Inside a floating bottle, a rigid tray of electronics is centred only at the neck, and with the cap off it is free to slide out. Its far end needs a soft seat that centres it. Two of these parts sit one behind the other.

- Heights and widths count from the bottle's axis. Inner wall: 86 mm diameter.
- Length for the pair: 40 mm, between the bottle's rounded heel and stops on the tray.
- Tray: 42 mm wide, top at −2, underside at −14, resting on runners 6 mm wide along each edge. Its end reaches 1.5 mm past the pair; it narrows to 22 mm wide over the last 14.5 mm, and the runners slope up over the last 18.5 mm.
- Keep clear: under the tray, 24 mm wide down to −26; above it, 22 mm wide.
- Each part enters through a 53 mm neck; the tray follows blind and may arrive high.
- With the cap off, the pair resists the 20 N pull of a charging plug.
- It cushions a 0.5 m fall on the side. No glue inside.
- 40 a year.

Closed-cell EVA foam, laser-cut, can be squeezed through the neck and still spring back to the wall. Each slice is 20 mm thick, half the length available.

The outline follows a 44 mm radius centred 1 mm above the axis. It just touches the wall at the bottom and presses on it by about 1 mm at the wings. The slot for the tray is 40 mm wide, so a 42 mm tray spreads the wings and locks them by friction, along the 27 mm of the pair where it has its full width. I estimate 30 N of hold for the pair, still to be tested.

The runners rest on ledges at −14. Lips above −2 hold the tray down, and their slopes lead it in if it arrives high.

Below the ledges a bay 30 mm wide runs down to −33, and the mouth above is 28 mm wide; both clear the tray's load. The lower part is only 50 mm wide, and the wings fold toward each other over the open mouth, so a slice passes the neck edgewise with a squeeze.

CAD program (build123d, mm):

```python
"""Foam support, lying flat. Its origin is on the bottle's axis; heights (_Z) run along its y."""

from build123d import *

BODY_R = 45
WALL = 2
INNER_R = BODY_R - WALL
TRAY_W = 42
DECK_Z = -2
SKIRT_Z = -14
FOAM_T = 20
FOAM_TOP_Z = 10
FOAM_GRIP = 1  # at the wings, on the wall and on the tray
FOAM_MOUTH, FOAM_LIP, FOAM_BAY_W, FOAM_BAY_Z = 28, 4, 30, -33
FOAM_WAIST, FOAM_WING_Z = 50, -12  # bay and waist let a slice go through the neck edgewise


def mirrored(half):
    """A symmetric outline from its right half."""
    return [*half, *[(-y, z) for y, z in reversed(half)]]


grip_y, mouth_y, bay_y = TRAY_W / 2 - FOAM_GRIP, FOAM_MOUTH / 2, FOAM_BAY_W / 2
with BuildPart() as foam:
    with BuildSketch() as outline:
        with Locations((0, FOAM_GRIP)):
            Circle(INNER_R + FOAM_GRIP)
        Polygon(*mirrored([(FOAM_WAIST / 2, -BODY_R), (FOAM_WAIST / 2, FOAM_WING_Z - FOAM_LIP), (BODY_R, FOAM_WING_Z + FOAM_LIP),
                           (BODY_R, FOAM_TOP_Z)]), align=None, mode=Mode.INTERSECT)
        # the sloping lips lead the tray down if it comes in high
        Polygon(*mirrored([(bay_y, FOAM_BAY_Z), (bay_y, SKIRT_Z), (grip_y, SKIRT_Z), (grip_y, DECK_Z), (mouth_y + FOAM_LIP, DECK_Z),
                           (mouth_y, DECK_Z + FOAM_LIP), (mouth_y, BODY_R)]), align=None, mode=Mode.SUBTRACT)
        corners = outline.vertices()
        fillet([v for v in corners if round(v.Y, 2) in (FOAM_TOP_Z, FOAM_BAY_Z, FOAM_WING_Z - FOAM_LIP)], 4)
    extrude(amount=FOAM_T)

result = foam.part
```
